This is the frame of a two-nozzle placement head; everything hangs on it. Measure from its centre line and from the rails' lower ends.

- Front: two guide rails, 9 wide and 77 long, centred 13 each side, with M3 screws at 8.5, 28.5, 48.5 and 68.5 up. They must be parallel. Carriages run 2 mm above the surface.
- Behind: a stepper with its axis 105 up, 22 mm pilot, four M3 on a 31 square, shaft pointing forward.
- Gantry: M4 screws from behind, ±23 across, 61.5 and 79.5 up.
- Stop: an M5 screw on the centre line, 81.5 up.
- Two spring pins, 3 × 8, at ±26 and 94.5 up, standing out 3.6 in front, each pulled down by 10 N.
- Sensors against the side edges, 31 from centre, M3 screws at 86 and 105 up.
- Cables tied near the top corners.

A nozzle may push up with 10 N, 26.5 ahead of the front. Indoor use; 600 a year.

The loads are small; position matters. I mill the plate from 6061-T6, with the rail seats, pilot bore and face holes in one set-up, so the rails and motor axis agree. It is then anodised.

A land 17 wide, 50 long and 1.5 high stands between the rails. Pushing both rails against it sets them parallel and 26 apart, and the carriages still clear it by 0.5.

The body is 6 thick. That gives the gantry's M4 screws 6 mm of thread and leaves 1.5 each side of the M3 threads in the edges. The plate is 58 wide and grows to 62 only in two ears, where the sensors sit.

Each spring pin has a 3 mm hole 4.4 deep, ending on a step above a 2.5 mm through hole. The step sets how far the pin stands out. The motor's screw heads sink 3.2 into the front. Two 3.4 holes at the top corners take cable ties. The plate narrows to 44 at its lower end, which still backs the rails, and it has a few spare holes.

The part in CadQuery (millimetres):

```python
"""Back plate. Lies on its back, the front face at z = 0."""

from math import sqrt
import cadquery as cq

SIDES = (-1, 1)
EDGE = 0.3  # broken edges and lead-ins
CLEAR = {2: 2.4, 2.5: 2.9, 3: 3.4}  # clearance holes
PITCH = {2: 0.4, 2.5: 0.45, 3: 0.5, 4: 0.7, 5: 0.8}
SINK_D, SINK_DEPTH = 6, 3.2  # counterbore for an M3 cap screw
LIFT_HOLES, LIFT_PILOT = 31, 22
PLATE_W, PLATE_H, PLATE_T, CORNER = 58, 125, 6, 1
NOSE_W, NOSE_H, NOSE_R = 44, 17.5, 5
EAR_W, EAR_L, EAR_R = 62, 26, 3
PILOT_BORE = LIFT_PILOT + 0.05
GANTRY_Y, GANTRY_Z = 23, (61.5, 79.5)  # M4, for the gantry's bracket
TOP_HOLE_Y, TOP_HOLE_Z = 26, 122
CENTRE_HOLE_D, CENTRE_HOLE_Z = 4, (10, 20)
BACK_HOLE_D, BACK_HOLE_Z = 5.5, 59
EAR_TAP, EAR_DRILL = 6, 7.5
RAIL_Y = 13
RAIL_W = 9
RAIL_END = 8.5
RAIL_PITCH = 20
RAIL_HOLES = 4
RAIL_HOLE_Z = [RAIL_END + k * RAIL_PITCH for k in range(RAIL_HOLES)]
DATUM_H, LAND_Z, LAND_R = 1.5, (24, 74), 2
LAND_W = 2 * RAIL_Y - RAIL_W
ROCKER_Z = 105
STOP_Z = 81.5
STOP_SCREW = 5
HOME_Z = 95.5
HOME_HOLES = 19
SPRING_Y = 26
PIN_Z = 94.5
PIN_D = 3
PIN_L = 8
PIN_OUT = 3.6
PIN_VENT = 2.5


def mirrored(points):
    return [(s * a, b) for s in SIDES for a, b in points]


def square(pitch, at=(0, 0)):
    return [(at[0] + a * pitch / 2, at[1] + b * pitch / 2) for a in SIDES for b in SIDES]


EAR_BLEND = sqrt(EAR_R ** 2 - (EAR_R - (EAR_W - PLATE_W) / 2) ** 2)
EAR_LOW, EAR_TOP = HOME_Z - EAR_L / 2, HOME_Z + EAR_L / 2
PLATE_EDGE = [  # the right half, upward; a third number is the radius of a hollow arc that ends at the point
    (NOSE_W / 2 - CORNER, 0), (NOSE_W / 2, CORNER), (NOSE_W / 2, NOSE_H - NOSE_R), (NOSE_W / 2 + NOSE_R, NOSE_H, NOSE_R),
    (PLATE_W / 2 - CORNER, NOSE_H), (PLATE_W / 2, NOSE_H + CORNER), (PLATE_W / 2, EAR_LOW - EAR_BLEND), (EAR_W / 2, EAR_LOW, EAR_R),
    (EAR_W / 2, EAR_TOP), (PLATE_W / 2, EAR_TOP + EAR_BLEND, EAR_R), (PLATE_W / 2, PLATE_H - CORNER), (PLATE_W / 2 - CORNER, PLATE_H)]
PLATE_M3 = mirrored([(RAIL_Y, z) for z in RAIL_HOLE_Z])
PLATE_M4 = mirrored([(GANTRY_Y, z) for z in GANTRY_Z])
SPRING_PINS = mirrored([(SPRING_Y, PIN_Z)])
PLATE_HOLES = {PIN_VENT: SPRING_PINS, CLEAR[3]: mirrored([(TOP_HOLE_Y, TOP_HOLE_Z)]),
               CENTRE_HOLE_D: [(0, z) for z in CENTRE_HOLE_Z], BACK_HOLE_D: mirrored([(RAIL_Y, BACK_HOLE_Z)])}
LIFT_SCREWS = square(LIFT_HOLES, (0, ROCKER_Z))

outline = cq.Workplane("XY").moveTo(0, 0)
for x, y, *radius in [*PLATE_EDGE, (0, PLATE_H)]:
    outline = outline.radiusArc((x, y), radius[0]) if radius else outline.lineTo(x, y)
plate = outline.mirrorY().extrude(-PLATE_T).faces("|Z").edges().chamfer(EDGE)

land = (
    cq.Workplane("XY", origin=(0, sum(LAND_Z) / 2, 0))
    .box(LAND_W, LAND_Z[1] - LAND_Z[0], DATUM_H, centered=(True, True, False))
    .edges("|Z").fillet(LAND_R)
    .faces(">Z").edges().chamfer(EDGE)
)
plate = plate.union(land)

plate = plate.pushPoints(LIFT_SCREWS).cboreHole(CLEAR[3], SINK_D, SINK_DEPTH)
for d, places in [(3, PLATE_M3), (4, PLATE_M4), (STOP_SCREW, [(0, STOP_Z)]), *PLATE_HOLES.items()]:
    plate = plate.pushPoints(places).hole(d)
plate = plate.pushPoints(SPRING_PINS).hole(PIN_D, PIN_L - PIN_OUT)

# the pilot bore, with its lead-in at the back
plate = (
    plate.faces("<Z").workplane(origin=(0, ROCKER_Z, -PLATE_T))
    .cskHole(PILOT_BORE, PILOT_BORE + 2 * EDGE, 90)
)

# tapped holes in the ears
for side in ("<X", ">X"):
    plate = (
        plate.faces(side).workplane(origin=(0, HOME_Z, -PLATE_T / 2))
        .rarray(HOME_HOLES, 1, 2, 1)
        .cboreHole(3 - PITCH[3], 3, EAR_TAP, EAR_DRILL)
    )

result = plate
```
